One of two long walls carrying a wheeled pipe lining machine, 480 kg loaded. Positions: (along, up) in mm from frame front and ground.

- Driven axle, 35 mm, at (190, 170); flanged bearing on two M14, 130 apart vertically.
- Steered axle, 50 mm, at (1185, 170), swings 4° each way about the centreline, 145 from the plate's outer face.
- Cross walls 10, 8 and 8 thick start at 300, 1090 and 1312; locate them for welding.
- Travel drive: two M12 at 688 and 778, height 110, sliding −2 to +18.
- Control box: M6 at 425 and 955, heights 285 and 405. Cables enter at height 244, 485 to 906.
- Covers: M6 at height 332 (50, 250), 82 (110 to 1070, every 240) and 420 (1140, 1295, 1450).
- Towing eye M10 (385, 183); end plate M6 (23, 250/290); power inlet M6 (1438, 218/322), its cables (1415, 253/287); cable clamp M6 (1790, 84/110).
- Motors inside need air.
- Wet site; six a year.

Almost everything here is a hole in the right place, so the plate is laser-cut from 6 mm S235. Half the load, 2.4 kN spread over the 995 mm wheelbase, bends it with 2,400 × 995 / 8 = 0.3 kN m. Even across a vent and the cable slot that is about 4 MPa. The thickness instead gives the M6 cover screws six turns of thread, with no nuts to hold inside.

The steered axle shifts 145 × tan 4° = 10 mm at the outer face. Its slot is 73 × 54 and leaves about 1 mm at full lock.

Each cross wall gets two slots 30.2 mm high, 0.2 mm wider than the wall, so tabs set its place before welding. The drive's bolts run in 13.5 mm slots with 20 mm of travel. One long 36 mm slot passes all the box's cables. Sixteen upright vents of 90 × 10 let air to the motors.

CAD program (CadQuery, mm):

```python
"""Left side plate."""

import math
import cadquery as cq

HEAD_Z = 348  # head axis above the tyres' undersides
TYRE_D = 340
AXLE_Z = TYRE_D / 2
NEAR_Y, FAR_Y = 190, 1185  # driven axle and leading axle
CLEAR = {4: 4.5, 5: 5.5, 6: 6.6, 8: 9, 10: 11, 12: 13.5, 14: 15.5}
PLATE = 6
SILL_Z, WAIST_Z, SEAM_Z = 69, 436, 216  # side plates' lower and upper edge; seam between apron and end plate
APRON_KNEE_Z = 104
APRON_ANGLE = 55
FRONT_WALL_Y, FRONT_WALL_T = 300, 10
REAR_WALL_Y, WALL_T = 1090, 8
DRIVE_PLATE_Y, TAIL_PLATE_Y, TAIL_END_Y, TAIL_Z, TAIL_SLOPE = 1312, 1490, 1825, 120, 30
TAIL_FACE = TAIL_PLATE_Y + PLATE
TAB_Z, TAB_H, TAB_PLAY = (130, 295), 30, 0.2  # the walls' tabs, in the side plates' slots
EYE_Y = 385
EYE_Z = 183
HOOD_SCREW_Z = 332
HOOD_SCREW_Y = (50, 250)
CLEAT_SIZE, CLEAT_Z, CLEAT_PITCH = (34, 70, 10), 270, 40
PAN_SCREW_Z = 82
PAN_SCREW_Y = range(110, 1071, 240)
BAY_SCREW_Z = 420
BAY_SCREW_Y = (1140, 1295, 1450)
VENT_Y, VENT_Z, VENT_SIZE = [*range(540, 661, 24), *range(840, 1057, 24)], 160, (90, 10)
CHAIN_10B = dict(pitch=15.875)
TRAVEL_CHAIN = (30, 21, 94)
TRAVEL_TAKE_UP = (2, 18)
TRAVEL_Z = 156
BASE_BOLT_Z = 110
BASE_BOLT_PITCH = 90
AXLE_D = 35
AXLE_BEARING_BOLTS = 130
BEAM_D = 50
MOUNTS = [(y, z) for y in (425, 955) for z in (285, 405)]
GLAND_Z = 244
GLAND_Y = dict(rotor=485, supply=906)
SOCKET_Y, SOCKET_Z, SOCKET_BOX, SOCKET_FEET, SOCKET_GLAND_Y, SOCKET_GLAND_PITCH = 1486, 270, (84, 96), 104, 1415, 34  # on the left side plate
CORD_CLAMP_AT = (1790, 97)
CORD_CLAMP_PITCH = 26


def chain_layout(pitch, n1, n2, links):
    """Centre distance."""
    r1, r2 = [pitch / 2 / math.sin(math.pi / n) for n in (n1, n2)]
    c = links * pitch / 2
    for _ in range(20):
        a = math.asin((r1 - r2) / c)
        c = (links - n1 * (0.5 + a / math.pi) - n2 * (0.5 - a / math.pi)) * pitch / 2 / math.cos(a)
    return c


TRAVEL_C = chain_layout(CHAIN_10B["pitch"], *TRAVEL_CHAIN)
TRAVEL_Y = NEAR_Y + math.sqrt(TRAVEL_C**2 - (AXLE_Z - TRAVEL_Z) ** 2)
BASE_BOLT_Y = (TRAVEL_Y - BASE_BOLT_PITCH / 2, TRAVEL_Y + BASE_BOLT_PITCH / 2)
CLEAT_Y = PLATE + CLEAT_SIZE[0] / 2
CLEAT_SCREWS = [(CLEAT_Y, CLEAT_Z + s * CLEAT_PITCH / 2) for s in (-1, 1)]
SOCKET_BOX_SCREWS = [(SOCKET_Y - SOCKET_BOX[1] / 2, SOCKET_Z + s * SOCKET_FEET / 2) for s in (-1, 1)]
CORD_CLAMP_SCREWS = [(CORD_CLAMP_AT[0], CORD_CLAMP_AT[1] + s * CORD_CLAMP_PITCH / 2) for s in (-1, 1)]

screws = [(y, HOOD_SCREW_Z) for y in HOOD_SCREW_Y] + [(y, PAN_SCREW_Z) for y in PAN_SCREW_Y] + [(y, BAY_SCREW_Z) for y in BAY_SCREW_Y]
screws += MOUNTS + SOCKET_BOX_SCREWS + CORD_CLAMP_SCREWS

knee_y = (APRON_KNEE_Z - SILL_Z) * math.tan(math.radians(APRON_ANGLE))
outline = [
    (0, APRON_KNEE_Z), (knee_y, SILL_Z), (TAIL_END_Y, SILL_Z), (TAIL_END_Y, TAIL_Z), (TAIL_FACE + TAIL_SLOPE, TAIL_Z), (TAIL_FACE, WAIST_Z),
    (FRONT_WALL_Y, WAIST_Z), (FRONT_WALL_Y, HEAD_Z), (PLATE, HEAD_Z), (PLATE, SEAM_Z), (0, SEAM_Z),
]

plate = (
    cq.Workplane("XY")
    .polyline(outline).close()
    .extrude(PLATE)
    .faces(">Z").workplane(origin=(0, 0, PLATE))
    .pushPoints([(NEAR_Y, AXLE_Z)]).hole(AXLE_D + 15)
    .pushPoints([(NEAR_Y, AXLE_Z + s * AXLE_BEARING_BOLTS / 2) for s in (-1, 1)]).hole(CLEAR[14])
    .pushPoints(CLEAT_SCREWS).hole(CLEAR[6])
    .pushPoints([(FAR_Y, AXLE_Z)]).slot2D(BEAM_D + 23, BEAM_D + 4).cutThruAll()  # the leading axle swings here
    .pushPoints([(EYE_Y, EYE_Z)]).hole(CLEAR[10])
    .pushPoints([(y + sum(TRAVEL_TAKE_UP) / 2 - TRAVEL_TAKE_UP[0], BASE_BOLT_Z) for y in BASE_BOLT_Y])
    .slot2D(sum(TRAVEL_TAKE_UP) + CLEAR[12], CLEAR[12]).cutThruAll()  # chain tension
)

for y, t in ((FRONT_WALL_Y, FRONT_WALL_T), (REAR_WALL_Y, WALL_T), (DRIVE_PLATE_Y, WALL_T)):
    plate = plate.pushPoints([(y + t / 2, z) for z in TAB_Z]).rect(t + TAB_PLAY, TAB_H + TAB_PLAY).cutThruAll()

plate = (
    plate
    .pushPoints([(y, VENT_Z) for y in VENT_Y]).slot2D(*VENT_SIZE, 90).cutThruAll()
    .pushPoints([((GLAND_Y["rotor"] + GLAND_Y["supply"]) / 2, GLAND_Z)])
    .slot2D(GLAND_Y["supply"] - GLAND_Y["rotor"] + 36, 36).cutThruAll()
    .pushPoints([(SOCKET_GLAND_Y, SOCKET_Z)]).slot2D(SOCKET_GLAND_PITCH + 32, 32, 90).cutThruAll()
    .pushPoints(screws).hole(6)
)

result = plate
```
